A hollow threaded shank ties a basin mixer to its deck. Measured from the deck's top surface, its upper end stops against a lip in the foot at +13 mm; the foot's thread is M32 x 1.5.

It passes a 35 mm hole in decks up to 35 mm thick. Under the deck follow 5 mm of washers, a 4 mm gap for clamp screws and an 8 mm nut, also M32 x 1.5, which should sit fully on the thread.

Two hoses with 9.5 mm braid run through it, centred 3 mm behind the axis and 7.5 mm to either side. They are fed in one by one, with 13 mm collars. The pull is 570 N when someone leans on the spout. It is out of sight but may get damp. Annual quantity 20,000.

The thickest deck sets the length: 13 + 35 + 5 + 4 + 8 = 65 mm. The shank is 65 mm, so the nut ends flush with its lower end, with nothing over. The chamfer there leaves the nut 7 mm of full thread, plenty for 570 N, but the nut should sit fully on the thread, and on a 35 mm deck it misses that by 1 mm. The shank must become 67 mm long: its full thread then ends 1 mm below the nut.

The hoses set the bore. Their braids reach 12.8 mm from the axis, and a 27 mm bore leaves about 0.7 mm beside them. A 13 mm collar also passes next to a braid already in place, since together they need 22.5 mm.

What remains between bore and thread root is about 1.6 mm of wall, or 142 mm². At 570 N that is 4 MPa. Brass C360 tube suits it: it resists damp without plating, and the piece is simply threaded along its length and parted off. Chamfers of 1 mm at both ends start the thread in the foot and the nut.

The part in OpenSCAD (millimetres):

```openscad
// Shank. Its upper end is at z = 0, which is 13 mm above the deck's top surface.

$fn = 96;

SHANK_D = 32;
SHANK_BORE = 27;
SHANK_L = 65;
SHANK_LEAD = 1;

rotate_extrude()
    polygon([
        [SHANK_BORE / 2, -SHANK_L],
        [SHANK_D / 2 - SHANK_LEAD, -SHANK_L],
        [SHANK_D / 2, -SHANK_L + SHANK_LEAD],
        [SHANK_D / 2, -SHANK_LEAD],
        [SHANK_D / 2 - SHANK_LEAD, 0],
        [SHANK_BORE / 2, 0]
    ]);
```
